- Holds a 50 ml tube on the turning plate of a mixer, two to a tube. Users move it by hand, without tools.
- Datum: the plate's face; distances along a slot run from the rotor's axis.
- Plate: 1.2 mm stainless with keyhole slots, 4.8 wide from 11 to 22 mm, narrowing to 3.1 at 24 and ending at 33.5. Slots are 10.3 apart.
- Another such clip may stand two slots away on the other face.
- Tube: 28 to 30 across, 35 at the cap, 65 g when full.
- In or out with less than 30 N for the pair; no slipping when upside down or wet.
- Ethanol, 5 to 40 °C.
- 60,000 a year.

At 60,000 a year a multi-cavity mould pays, and acetal is the springy plastic that stands ethanol. The clip is one outline, 8 mm high, that opens along the slot's direction, so no slide is needed.

The jaws are 27.4 across, under the smallest tube, and keep a preload. The 21.5 mouth makes a 29.3 tube spread each arm by 3.9 mm. The arms therefore taper from the bridge to 1.6 beside the tube, and end in rounded tips.

A 4.4 x 9.5 head passes the slot's wide end, then slides behind the narrow one on a 2.9 neck. Free, wings and head are 0.7 apart; the 1.2 sheet lifts the wings by 0.5, and this clamps the clip. Ramps on the head start that. The wings reach 15.2, short of a neighbour's head at 18.4. The thick bridge is cored from both sides to a 1.6 web, against sink.

CAD program (CadQuery, mm):

```python
"""Clip. y = 0 is the plate's face, the arms point to +y. z runs along the slot; z = 0 is the clip's middle, 29.5 from the rotor's axis once it is home. Drawn free: a tube spreads the arms, and the plate lifts the wings."""

import math
import cadquery as cq

LEAST_DRAFT = 0.6  # degrees, on the outline and the core
SHEET = 1.2
CLIP_H, TIP_H, ARM_HOOK = 8, 6.5, 29


class LONG_WINGS:  # leaf springs that draw the head against the plate's far face
    reach, root, tip, press, pad, stem = 15.2, 2, 1.2, 0.5, 1.2, 4.4
    taper = (7.2, 11.7)


class JAWS_50:  # for tubes of 28 to 30
    y, r, mouth, length, splay = 27.4, 13.7, 21.5, 45, 16
    root, waist, tip, bridge, arch = 4.8, 1.6, 3, 4.2, 6.5
    wings = LONG_WINGS


SKIN, WEB, CORED_Y = 1.2, 1.6, 14  # the large bridge is cored out from both sides
WING_H = 4
CLIP_BACK, BRIDGE_Y = 0.15, 3.6
NECK_W, HEAD_W, HEAD_H, HEAD_T, RAMP_L, RAMP_T = 2.9, 4.4, 9.5, 1.6, 1.4, 0.8  # the head's ramps lead it under the sheet


def tan(degrees):
    return math.tan(math.radians(degrees))


def both_sides(corners):
    """The corners (x, y, radius) of an outline's right half, and their mirror images."""
    return corners + [(-x, y, r) for x, y, r in reversed(corners)]


def rounded(corners):
    points = [(x, y) for x, y, _ in corners]
    outline = cq.Sketch().polygon(points + points[:1])
    for x, y, radius in corners:
        outline = outline.vertices(cq.selectors.NearestToPointSelector((x, y, 0))).fillet(radius).reset()
    return outline


def inset(corners, distance):
    """The corners of a counterclockwise outline, moved inwards with their arcs' centres kept."""
    moved = []
    for (x0, y0, _), (x, y, r), (x1, y1, _) in zip(corners[-1:] + corners[:-1], corners, corners[1:] + corners[:1]):
        a = cq.Vector(x - x0, y - y0, 0).normalized()
        b = cq.Vector(x1 - x, y1 - y, 0).normalized()
        k = distance / (1 + a.dot(b))
        moved.append((x - k * (a.y + b.y), y + k * (a.x + b.x), r - math.copysign(1, a.cross(b).z) * distance))
    return moved


def drafted(corners, height, draft):
    """A rounded outline raised from z = 0, narrowing by the draft angle."""
    top = rounded(inset(corners, height * tan(draft))).moved(cq.Location(cq.Vector(0, 0, height)))
    return cq.Workplane("XY").placeSketch(rounded(corners), top).loft(ruled=True)


jaws = JAWS_50

half, splay = (ARM_HOOK + jaws.splay) / 2, tan(jaws.splay)
bend_r, bend_angle = jaws.r / math.cos(math.radians(half)), math.radians(ARM_HOOK - half)
bend_x, bend_y = bend_r * math.cos(bend_angle), jaws.y + bend_r * math.sin(bend_angle)
arch_y, lip, tip_r = BRIDGE_Y + jaws.bridge, jaws.mouth / 2, 0.45 * jaws.tip
root_x = bend_x - (bend_y - arch_y) * splay
heel_x, back_x = root_x + jaws.root - jaws.bridge * splay, jaws.r + jaws.waist + 0.15
w = jaws.wings
wing = [(w.reach - w.pad - 1, CLIP_BACK, 0.5), (w.reach - w.pad, -w.press, 0.6), (w.reach, -w.press, 0.4), (w.reach, CLIP_BACK + w.tip, 0.4),
        (w.stem / 2, CLIP_BACK + w.root, 0.7), (w.stem / 2, BRIDGE_Y, 0.7)]
arm = [(heel_x, BRIDGE_Y, 0.6), (back_x, jaws.y - 1, 1.8 * jaws.r), (lip + jaws.tip, jaws.length, tip_r), (lip, jaws.length, tip_r),
       (lip, bend_y + (bend_x - lip) / tan(ARM_HOOK), jaws.r / 4), (bend_x, bend_y, jaws.r), (root_x, arch_y, jaws.arch)]
clip = drafted(both_sides(wing + arm), CLIP_H / 2, LEAST_DRAFT)

# the arms taper to round tips
side = rounded([(-1, -CLIP_H / 2, 0.1), (arch_y, -CLIP_H / 2, 5), (jaws.length + 0.3, -TIP_H / 2, 3),
                (jaws.length + 0.3, TIP_H / 2, 3), (arch_y, CLIP_H / 2, 5), (-1, CLIP_H / 2, 0.1)])
clip = clip.intersect(cq.Workplane("YZ").placeSketch(side).extrude(2 * w.reach, both=True))

# the wings narrow to their ends
wing_cut = (
    cq.Workplane("XZ")
    .polyline([(w.taper[0], CLIP_H / 2), (w.taper[1], WING_H / 2), (w.reach + 1, WING_H / 2), (w.reach + 1, CLIP_H / 2)])
    .close()
    .extrude(BRIDGE_Y - 0.5, both=True)
)
clip = clip.cut(wing_cut).cut(wing_cut.mirror("YZ"))

lean = (back_x - heel_x) / (jaws.y - 1 - BRIDGE_Y)
core = both_sides([(heel_x + SKIN * (lean - 1), BRIDGE_Y + SKIN, 0.6), (heel_x + (CORED_Y - BRIDGE_Y) * lean - SKIN, CORED_Y, 0.4),
                   (root_x + (CORED_Y - arch_y) * splay + SKIN, CORED_Y, 0.4), (root_x + SKIN * (1 - splay), arch_y - SKIN, jaws.arch + SKIN)])
clip = clip.cut(drafted(core, CLIP_H / 2, -LEAST_DRAFT).translate((0, 0, WEB / 2)))
clip = clip.mirror("XY", union=True)

head = cq.Workplane("XZ", origin=(0, -SHEET, 0)).rect(HEAD_W, HEAD_H).extrude(HEAD_T).edges("|Y").fillet(1.2)
ramp = (
    cq.Workplane("YZ")
    .polyline([(-SHEET, HEAD_H / 2 - RAMP_L), (-SHEET, HEAD_H / 2), (-SHEET - RAMP_T, HEAD_H / 2)])
    .close()
    .extrude(HEAD_W, both=True)
)
head = head.cut(ramp).cut(ramp.mirror("XY"))
neck = cq.Workplane("XZ", origin=(0, 1, 0)).slot2D(CLIP_H, NECK_W, 90).extrude(1 + SHEET + RAMP_T)

result = clip.union(head.union(neck))
```
